Design the part that grips the tail in a cable tie gun. Datum: its pin (3.8 mm), in the tool's mid-plane; x rearward, z up, mm, drawn at rest.

- Strap: 5 to 9 wide, 1 to 2.5 thick, within 5 of the mid-plane. It runs down a fixed steel face at x = -11, z = -1.6 to -11.3, and is pulled up with 350 N. It must hold at every thickness, and pass freely at rest.
- Side walls: 18 apart.
- Upper nose: at rest its far wall's edge, 7.5 to 9 off the mid-plane, runs from (-5.5, 3.3) to (-10.3, 2.3) and must hold the part open. It lifts away when the tool is squeezed.
- Spring: coil of 7.5 bore, 3.3 long, round the pin on the near side; its leg needs a seat at (-3.2, -7.5).
- Stop: far-wall tab, face at x = 3.5, z = -6 to -9, met 30° further open.

With no strap in, the gripping surface mustn't touch the steel. 20,000 a year.

To hold every thickness alike, the six teeth lie on a spiral that meets any strap at 25°. They hold with a friction of 0.47, and the pull turns them tighter. At rest they stand 3 mm off the steel face, so a 2.5 mm strap passes.

Everything else sits beside the strap, in three levels along the pin. The far 3.2 mm has a horn for the upper nose's edge, and a blunt heel that lands on the steel face when no strap is in, with the teeth still 0.8 mm short of it. The middle has only the toothed cam. The near 3.6 mm has a 7 mm boss for the coil and a peg for its leg.

Such a stepped outline suits pressing from powder and sintering, teeth included. The 4 mm bore is drilled before hardening, as the hub is thin. The width is 17.4 mm, 0.3 mm clear a side. A ramp above leads the tail to the teeth, and the straight back meets the stop.

The part in FreeCAD (millimetres):

```python
"""Pawl."""

import FreeCAD as App
import Part
from FreeCAD import Vector
from math import asin, cos, degrees, exp, radians, sin, tan


def turned(point, angle, origin=(0, 0)):
    """Where a point (x, z) lies when its frame is raised by angle and set at origin."""
    c, s = cos(radians(angle)), sin(radians(angle))
    return origin[0] + point[0] * c - point[1] * s, origin[1] + point[0] * s + point[1] * c


SHEET = 1.5
COAT = 0.1
LOWER_W = 21
PAWL_HOLE = 4
JAW_ANGLE = 23  # at rest the upper nose's frame, in which RAMP_AT lies, is raised by so much
RAMP_AT, RAMP_ANGLE = (-59, 0.4), 11  # the walls' edge rises here, and presses the pawl's horn
ANVIL_X = -60  # the fixed steel face; this, PAWL_PIN and RAMP_AT are measured from the pin on which the tool's handles hinge
PAWL_PIN = (-49, -26)
PAWL_W, PAWL_HUB, PAWL_REACH = LOWER_W - 2 * SHEET - 0.6, 3.5, PAWL_PIN[0] - ANVIL_X
PAWL_SHUT, PAWL_OPEN = 30, 30  # it shuts by so much, and a tail may push it so much further open
CAM_ANGLE, CAM_GAP = 25, 0.8  # a spiral, which meets every strap at this angle; shut, it stays this far off the anvil
TEETH, TOOTH_STEP, TOOTH_H = 6, 6, 0.55
CAM_SHOULDER, CAM_FLANK = (-4.2, PAWL_HUB, 1.5), 10  # the ramp that leads the tail to the teeth, and the back that meets the catch
CHEEK_W, BOSS_L = 3.2, 3.6  # beside the strap: on the far side a horn and a heel, on the near side the spring's boss and peg
HORN_ARM, HORN_R, HEEL_R, PEG_R = 8.6, 2.2, 1.5, 1.3
RAMP_RISE = turned(turned(turned(PAWL_PIN, -JAW_ANGLE), 0, (-RAMP_AT[0], -RAMP_AT[1])), RAMP_ANGLE)[1]
HORN = turned((-HORN_ARM, 0), JAW_ANGLE - RAMP_ANGLE + degrees(asin((RAMP_RISE + HORN_R + COAT) / HORN_ARM)))
HEEL = turned((HEEL_R - PAWL_REACH, -5), PAWL_SHUT)  # lands on the anvil when no strap is in
PEG = turned((8.2, 0), 247)


def pawl_cam():
    """Hub, ramp and teeth. Each tooth's steep face looks down, against the strap's pull."""
    points = [(0, PAWL_HUB), CAM_SHOULDER[:2]]
    for angle in range(0, TEETH * TOOTH_STEP, TOOTH_STEP):
        radius = (PAWL_REACH - CAM_GAP) / cos(radians(CAM_ANGLE)) * exp(radians(angle - CAM_ANGLE) * tan(radians(CAM_ANGLE)))
        tip = turned((-radius, 0), angle + PAWL_SHUT)
        points += [tip, turned((TOOTH_H, 0), angle + PAWL_SHUT - CAM_ANGLE, tip)]
    flank = turned((PAWL_HUB, -CAM_FLANK), -PAWL_OPEN)
    points += [flank, turned((PAWL_HUB, 0), -PAWL_OPEN)]
    corners = [Vector(x, PAWL_W / 2, z) for x, z in points]
    x, z = turned((PAWL_HUB, 0), (90 - PAWL_OPEN) / 2)
    hub = Part.Arc(corners[-1], Vector(x, PAWL_W / 2, z), corners[0]).toShape()
    outline = Part.Wire(Part.makePolygon(corners).Edges + [hub])
    cam = Part.Face(outline).extrude(Vector(0, BOSS_L - PAWL_W, 0))
    for (x, z), radius in ((CAM_SHOULDER[:2], CAM_SHOULDER[2]), (flank, 1)):
        corner = Part.Vertex(x, 0, z)
        edge = min(cam.Edges, key=lambda e: e.distToShape(corner)[0])
        cam = cam.makeFillet(radius, [edge])
    return cam


def pawl_arm(centre, radius):
    """A horn or heel on the far cheek, rooted in the cam."""
    tip = Vector(centre[0], PAWL_W / 2, centre[1])
    root = Vector(0.4 * centre[0], PAWL_W / 2, 0.4 * centre[1])
    out = (tip - root).normalize() * radius
    side = Vector(-out.z, 0, out.x)
    outline = Part.Wire([
        Part.Arc(tip + side, tip + out, tip - side).toShape(),
        Part.LineSegment(tip - side, root - side).toShape(),
        Part.Arc(root - side, root - out, root + side).toShape(),
        Part.LineSegment(root + side, tip + side).toShape(),
    ])
    return Part.Face(outline).extrude(Vector(0, -CHEEK_W, 0))


def pawl_studs():
    """The spring's boss and peg, on the near side of the cam."""
    return [
        Part.makeCylinder(PAWL_HUB, BOSS_L, Vector(0, -PAWL_W / 2, 0), Vector(0, 1, 0)),
        Part.makeCylinder(PEG_R, BOSS_L, Vector(PEG[0], -PAWL_W / 2, PEG[1]), Vector(0, 1, 0)),
    ]


pawl = pawl_cam().multiFuse([pawl_arm(HORN, HORN_R), pawl_arm(HEEL, HEEL_R)] + pawl_studs())
pawl = pawl.cut(Part.makeCylinder(PAWL_HOLE / 2, 2 * PAWL_W, Vector(0, -PAWL_W, 0), Vector(0, 1, 0)))

result = pawl.removeSplitter()
Part.show(result)
```
